- The shin member of a prosthetic leg, between knee and ankle.
- It sits in two split clamps with bores of 30.06 mm, made for standard 30 mm prosthetic tube. The upper one, of aluminium, grips 30 mm of length, the lower one, of stainless steel, 31 mm.
- For the first wearer the stops in the two clamps lie 156 mm apart. Every other wearer needs another distance, set at the clinic.
- A plastic shin cover also clamps round it between the two.
- Load: a wearer of 125 kg, 1,230 N, acting up to 150 mm ahead of its axis, at every step.
- Keep it light, since it swings with the leg. Sweat and rain reach it.
- 150 a year.

Length is the only thing that changes from wearer to wearer, so this should be plain tube that a clinic can saw. The clamps fix the outside at 30 mm, which leaves wall and material.

The load bends it with 1,230 x 0.15 = 185 N m. A 2 mm wall has a section modulus of 1,155 mm³, so the stress is 160 MPa, plus 7 MPa from the weight. That is about a third of what 7075-T6 yields at. For a part loaded at every step fatigue counts for more: the stress swings 83 MPa either way about a mean of 83 MPa. Against a fatigue strength of about 160 MPa and a tensile strength of 570 MPa that uses 83/160 + 83/570 = 0.67, a factor of 1.5. That is for bare metal. Rubbing at the mouths of the clamps takes some of it, and so does the anodising that the tube needs against sweat, since its brittle layer cracks early. So the tube must pass a cyclic test, anodised and in its clamps, to ISO 10328, before anyone walks on it. Steel of the same size would weigh nearly three times as much.

Bare 7075 pits in sweat, and faster where it touches the stainless steel clamp; a pit starts a crack as a hole would. So the tube is anodised inside and out, about 10 µm thick, and the clinic seals each sawn end with lacquer. About half of the layer grows outward, which adds 0.01 mm to the diameter; the clamps' bores leave 0.06 mm.

It is cut square to 156 mm so that both ends meet their stops. There are no holes or slots, because the clamps hold by friction and a hole would start a crack.

The part in CadQuery (millimetres):

```python
"""Pylon."""

import cadquery as cq

KNEE_Z = 510
TUBE_D, TUBE_WALL = 30, 2  # prosthetic pylon tube, 30 mm, anodised inside and out; sawn ends are lacquered
FRAME_END = -216
MOUNT_STOP = -16
BLOCK = (44, 62, 23)
BLOCK_Z = 72
ANKLE_Z = BLOCK_Z + BLOCK[2]
ADAPTER_STOP = 27
PYLON_L = KNEE_Z + FRAME_END + MOUNT_STOP - ANKLE_Z - ADAPTER_STOP
outside = TUBE_D
bore = TUBE_D - 2 * TUBE_WALL
height = PYLON_L

result = cq.Workplane("XY").circle(outside / 2).circle(bore / 2).extrude(height)
```
